Under each of the three top arms of a kit-built drawing robot hangs a plate that screens the central joint and lets users pin on small additions.

- Hang from one vertical kit pin. Datum: the pin's axis and the arm's underside.
- The pin has a 6 mm collar and a 4.92 mm shank. It grips a 4.9 mm bore 6.2 mm long, and its 5.6 mm lip must spring free behind that bore.
- Screen at least 35 mm of height and 20 mm of width, the width running along the arm.
- Take further kit pins from the faces and from the edges, on the 8 mm grid. Kit parts are 7.8 mm thick.
- Room: a fixed star ends 12.3 mm from the pin's axis, toward the robot's centre. A swinging cage comes up to 41 mm below the arm.
- Load: the pin lets go at about 45 N.
- Indoors; 3 a year.

The plate has to screen and also take pins in three directions, so I make it a small frame with one closed face. At three a year it is sintered in PA12, lying flat so that the face holes come out round.

Five by three studs give 39.4 x 23.4 x 7.8 mm. The inner edge then lies 11.7 mm from the pin, 0.6 mm clear of the star. The lower end hangs 40 mm below the arm, about 1 mm above the cage's highest reach.

A 1.1 mm web closes one face. The other stays open: powder falls out there, and the lips of pins from the edges spring open in the window. Notches in the window's sides bring each edge bore to the 6.2 mm that a pin grips. Six holes go through the faces and six come in from the edges. The hanging pin uses the one in the middle of the upper end. The one in the lower end must stay empty: a kit part pinned there would reach about 48 mm below the arm, 7 mm into the cage's room.

CAD program (CadQuery, mm):

```python
"""Narrow panel. The origin lies on the hanging pin's axis, 4.3 mm below the arm's underside; x runs down, y along the arm toward the robot's centre."""

import cadquery as cq

U = 8  # one stud, the pitch of all holes
BEAM_W, BEAM_T = 7.4, 7.8
HOLE, LAND, RECESS = 4.9, 6.2, 6.2  # the kit's pin hole: bore, length of the bore, recess at each mouth
PANEL_WEB = 1.1

length, width = 4 * U, 2 * U  # between the axes of the outer holes
middle = (length / 2, 0, 0)

# The opening of the frame, with the notches that free the pins' lips
window = (
    cq.Sketch()
    .rect(length - BEAM_W, width - BEAM_W)
    .rarray(2 * U, 1, 2, 1)
    .rect(RECESS, width - LAND)
    .reset()
    .rect(length - LAND, RECESS)
    .clean()
)
opening = (
    cq.Workplane("XY", origin=(length / 2, 0, -BEAM_T / 2))
    .placeSketch(window)
    .extrude(BEAM_T - PANEL_WEB)
)

# A panel is a frame with a closed face
panel = (
    cq.Workplane("XY", origin=middle)
    .box(length + BEAM_W, width + BEAM_W, BEAM_T)
    .edges("|Z")
    .fillet(BEAM_W / 2)
    .cut(opening)
)

# Face holes, with a recess at both mouths
panel = (
    panel.faces(">Z")
    .workplane(origin=middle)
    .rarray(2 * U, 2 * U, 3, 2)
    .cboreHole(HOLE, RECESS, (BEAM_T - LAND) / 2)
    .faces("<Z")
    .workplane(origin=middle)
    .rarray(2 * U, 2 * U, 3, 2)
    .circle(RECESS / 2)
    .cutBlind(-(BEAM_T - LAND) / 2)
)

# Holes that lie in the frame's plane, with a recess at the outer mouth only
for side in ("<Y", ">Y"):
    panel = (
        panel.faces(side)
        .workplane(origin=middle)
        .rarray(2 * U, 1, 2, 1)
        .cboreHole(HOLE, RECESS, (BEAM_W - LAND) / 2, depth=U)
    )
for end in ("<X", ">X"):
    panel = (
        panel.faces(end)
        .workplane(origin=middle)
        .cboreHole(HOLE, RECESS, (BEAM_W - LAND) / 2, depth=U)
    )

result = panel
```
